Design one blade of a two-blade folding drone propeller that turns counter-clockwise seen from above. It swings on a 6 mm bush, 4.5 mm long, whose axis is 11 mm from the rotor's; the opposite blade's pivot is 22 mm away. A flat seat lies under the root. Above it a curved spring washer, 11 mm across, takes up 0.5 mm below a cap plate. The neighbouring rotor's axis is 410 mm away and the discs must not meet. Pitch is about 127 mm a turn. At full power the rotor turns at 6,500 rpm and lifts 19 N, half on each blade. Crews fold the blades by hand and fly in light rain. Two of the four rotors turn this way, so we need 480 blades a year.

At 6,500 rpm the pull outward is far greater than the lift. A blade of about 11.5 g with its centre 80 mm out pulls 0.0115 x 681² x 0.08, or about 430 N. I mould it in nylon with 30 % glass, since 480 twisted aerofoils a year suit a tool.

The root is 4 mm thick and 15 mm wide round a 6.2 mm hole. That leaves 8.8 x 4 = 35 mm² beside the hole, at about 12 MPa. Lift adds bending: 9.5 N at 110 mm makes about 26 MPa where the flat root ends. Its 7.5 mm end radius stays 7 mm from the other root.

The tip reaches 190 mm from the rotor's axis, which leaves 30 mm between discs. The blade is 27.5 mm wide at 57 mm radius and 14.8 mm at 182 mm, and its angle falls from 16° to 6.3°. Sections are flat underneath, with edges of at least 0.8 mm so that the mould fills. The last 8 mm turn up into a small winglet.

The part in CadQuery (millimetres):

```python
"""CCW blade."""

import math
import cadquery as cq

BLADE_PIVOT = 11
BLADE_BORE = 6.2
ROOT_T = 4
ROOT_R = 7.5
BLADE_ROOT = [(23, ROOT_R, -ROOT_R, 0, 0, ROOT_T, 0), (27, 7, -12.5, 1.6, 9, 2.6, 1.2), (32, 6.5, -19, 2.8, 15, 1, 2.6)]
BLADE_SPAN = [BLADE_ROOT[-1], (57, 7, -20.5, 3.6, 16, 0.9, 2.3), (82, 8, -19, 3.8, 13, 0.8, 2), (107, 8.3, -16.5, 3.9, 10.5, 0.8, 1.6),
              (132, 8, -14, 4, 8.5, 0.8, 1.3), (157, 7.3, -11.3, 4.1, 7.3, 0.8, 1), (182, 6.3, -8.5, 4.2, 6.3, 0.8, 0.7)]
BLADE_TIP = [BLADE_SPAN[-1], (185.5, 6, -8.2, 4.6, 5, 0.9, 0.7), (188, 3.6, -8.2, 6, 2, 1.4, 0.7), (190, -4, -8.5, 8.6, 0, 1.5, 0.2)]


def aerofoil(station):
    """A flat-bottomed section, fullest at a third of its chord."""
    r, lead, trail, height, pitch, edge, hump = station
    drop = (lead - trail) * math.tan(math.radians(pitch))
    back = [(lead + (trail - lead) * at, height - drop * at + edge + hump * full)
            for at, full in ((0, 0), (0.1, 0.65), (0.32, 1), (0.66, 0.65), (1, 0))]
    return (
        cq.Workplane("YZ", origin=(r - BLADE_PIVOT, 0, 0))
        .moveTo(trail, height - drop)
        .lineTo(lead, height)
        .lineTo(*back[0])
        .spline(back, parameters=[0, 0.14, 0.35, 0.67, 1])
        .close()
        .val()
    )


def make_ccw_blade():
    root_end = BLADE_ROOT[0][0] - BLADE_PIVOT
    blade = (
        cq.Workplane("XY")
        .circle(BLADE_BORE / 2)
        .moveTo(0, -ROOT_R)
        .lineTo(root_end, -ROOT_R)
        .lineTo(root_end, ROOT_R)
        .lineTo(0, ROOT_R)
        .threePointArc((-ROOT_R, 0), (0, -ROOT_R))
        .close()
        .extrude(ROOT_T)
    )
    for stations in (BLADE_ROOT, BLADE_SPAN, BLADE_TIP):
        blade = blade.union(cq.Workplane(obj=cq.Solid.makeLoft([aerofoil(station) for station in stations])))
    return blade


result = make_ccw_blade()
```
